This is the lower half of a thermocouple socket that lives in ultra-high vacuum and is baked at 400 °C. No plastic, brass or trapped gas. Zero is the mouth, on the pins' middle plane, which is also the joint to the cover; z points to the cover.

Pins 0.8 mm thick enter 10: plus 2.4 wide at y = 3.95, minus 3.2 wide at -3.95, and reversal must be impossible. Contacts 0.6 thick lie under them, from x = 0.1 to 19, and are 5 wide behind 12.95. M2 terminal screws at x = 16.5, y = ±3.95 reach z = -3.9. M2 cover screws at x = 22, y = ±5 reach z = -4.3. A 4 mm cable leaves along x. The cover, 25.4 x 16 with 2.5 rear corners, must be located sideways.

Four equal sockets stand at quarter turns round an axis at z = -12.3 and may not touch. Plugging takes up to 10 N. 2,400 a year.

Alumina meets the heat and the vacuum, but M2 threads in it would chip and pressed inserts would crack it. It is dry pressed and fired, and everything above the joint except a pilot is left to the cover, so the half leaves the die. Clearances allow for 1% scatter in shrinkage.

Stainless M2 nuts do the holding. On each side a T-slot, cut green in the back, joins terminal and cover screw. The cover's nut goes in under the terminal and slides 5.6 mm along behind 0.7 ledges; the terminal's nut then shuts it in. Slots 4.15 wide stop the 4 mm nuts from turning, and their open backs vent the threads.

The back lies at z = -4.7. Its edges are rounded to 1.2, which keeps neighbouring sockets 0.4 apart; square ones would overlap. Contact beds are 1.0 deep, 2.85 and 3.65 wide, so the minus pin can't enter the plus side. A tapered pilot, 2 across and 0.8 high, locates the cover at x = 7. Two 2.4 through-holes lie on the centreline.

CAD program (build123d, mm):

```python
"""Vacuum body."""

from math import atan2, degrees, dist
from build123d import *

PITCH, BLADE_T, PLUS_W, MINUS_W = 7.9, 0.8, 2.4, 3.2
SOCKET_L, SOCKET_W, SOCKET_T, SOCKET_R, EDGE_R = 25.4, 16, 8, 2.5, 0.4
CERAMIC_R, CERAMIC_INSET = 1.2, 0.7
SEAM_X = 12.8
CABLE_D = 4.4
TIE_X, TIE_D, TIE_SINK = (4, 10), 2.4, 4.2
SCREW_X, SCREW_Y, HEAD_HOLE = 22, 5, 4.3
SLOT_PLAY, HEADROOM, CHANNEL_W, CHANNEL_ROOF, MOUTH_CHAMFER = 0.45, 0.35, 2.2, 1.1, 0.4
TERMINAL_X, SCREW_HOLE, CABLE_X = 16.5, 2.4, 18.4
PILOT_X = 7
PILOT_D = 2
PILOT_H = 0.8
PILOT_DRAFT = 10
NUT_AF, NUT_T, NUT_PLAY, NUT_SEAT, NUT_RUN, NUT_LEDGE = 4, 1.6, 0.15, -2, 0.65, 0.7
CONTACT_T = 0.6
TAB_W = 5
TAB_R = 0.5
TAB_PLAY = 0.3
TAB_X, TAB_END, BED_Z = SEAM_X + TAB_PLAY / 2, TERMINAL_X + TAB_W / 2, -BLADE_T / 2 - CONTACT_T
HEAD_H = 1.6
COVER_SCREWS = [(SCREW_X, side * SCREW_Y) for side in (-1, 1)]
TERMINALS = [(TERMINAL_X, side * PITCH / 2) for side in (-1, 1)]
NUT_SLOTS = [Pos(x, y, NUT_SEAT) * Rot(Z=degrees(atan2(to_y - y, to_x - x)))
             for (x, y), (to_x, to_y) in zip(TERMINALS, COVER_SCREWS)]  # x runs from the terminal to the cover screw
NUT_PITCH = dist(TERMINALS[0], COVER_SCREWS[0])


def blade_slots(draft, minus_side, top=SOCKET_T / 2):
    """A wide and a narrow slot for contact and blade, each with a flared mouth and a channel over it for the spring."""
    height, on_floor = CONTACT_T + BLADE_T + HEADROOM, (Align.CENTER, Align.MIN)
    with BuildPart() as slots:
        for side, width in ((minus_side, MINUS_W + SLOT_PLAY), (-minus_side, PLUS_W + SLOT_PLAY)):
            mouth = Plane.YZ * Pos(side * PITCH / 2, BED_Z)
            with BuildSketch(mouth):
                Rectangle(width, 2 * height)
                Rectangle(CHANNEL_W, top - CHANNEL_ROOF - BED_Z, align=on_floor)
            extrude(amount=SEAM_X, taper=draft)
            with BuildSketch(mouth):
                Rectangle(width + 2 * MOUTH_CHAMFER, 2 * (height + MOUTH_CHAMFER))
            extrude(amount=2 * MOUTH_CHAMFER, taper=45)
        split(bisect_by=Plane.XY.offset(BED_Z))  # the contact's bed is level
    return slots.part


def tab_pockets():
    with BuildPart() as pockets:
        with BuildSketch(), Locations((SEAM_X, 0)), GridLocations(0, PITCH, 1, 2):
            RectangleRounded(TAB_END - TAB_X + TAB_PLAY, TAB_W + TAB_PLAY, TAB_R, align=(Align.MIN, Align.CENTER))
        extrude(amount=BED_Z)
    return pockets.part


def socket_shell(draft, minus_side, edge_r=EDGE_R, inset=0):
    """Body and cover as one."""
    middle, top = Plane.XY.offset(-inset), SOCKET_T / 2 - inset
    with BuildPart() as shell:
        with BuildSketch(middle) as plan:
            Rectangle(SOCKET_L, SOCKET_W, align=(Align.MIN, Align.CENTER))
            fillet(plan.vertices().group_by(Axis.X)[-1], SOCKET_R)
        extrude(amount=SOCKET_T / 2, taper=draft)
        fillet(shell.edges().group_by(Axis.Z)[-1], edge_r)
        mirror(about=middle)
        with BuildSketch(Plane.YZ.offset(CABLE_X)):
            Circle(CABLE_D / 2)
        extrude(amount=SOCKET_L, mode=Mode.SUBTRACT)
        for hollow in (blade_slots(draft, minus_side, top), tab_pockets()):
            add(hollow, mode=Mode.SUBTRACT)
        with Locations((0, 0, top)):
            with Locations(*[(x, 0) for x in TIE_X]):
                CounterSinkHole(TIE_D / 2, TIE_SINK / 2, counter_sink_angle=90)
            with Locations(*COVER_SCREWS):
                CounterBoreHole(SCREW_HOLE / 2, HEAD_HOLE / 2, HEAD_H)
    return shell.part


def vacuum_shell(keep):
    """The ceramic shell parts on the blades' plane from end to end, so that both halves leave the die."""
    with BuildPart() as shell:
        add(socket_shell(0, minus_side=-1, edge_r=CERAMIC_R, inset=CERAMIC_INSET))
        split(bisect_by=Plane.XY, keep=keep)
    return shell.part


width = NUT_AF + NUT_PLAY
with BuildPart() as body:
    add(vacuum_shell(Keep.BOTTOM))
    with Locations(*TERMINALS):
        Hole(SCREW_HOLE / 2)
    with BuildSketch(), Locations((PILOT_X, 0)):
        Circle(PILOT_D / 2)
    extrude(amount=PILOT_H, taper=PILOT_DRAFT)
    # Two T-slots in the back, which vent the threads. The cover's nut goes in under the terminal and slides on
    # behind the ledges; the terminal's nut then shuts it in
    for run, across, depth in ((0, width, SOCKET_T), (NUT_PITCH, width - 2 * NUT_LEDGE, SOCKET_T),
                               (NUT_PITCH, width, NUT_T + NUT_PLAY)):
        with BuildSketch(*NUT_SLOTS), Locations((run / 2, 0)):
            SlotCenterToCenter(run + 2 * NUT_RUN, across)
        extrude(amount=-depth, mode=Mode.SUBTRACT)

result = body.part
```
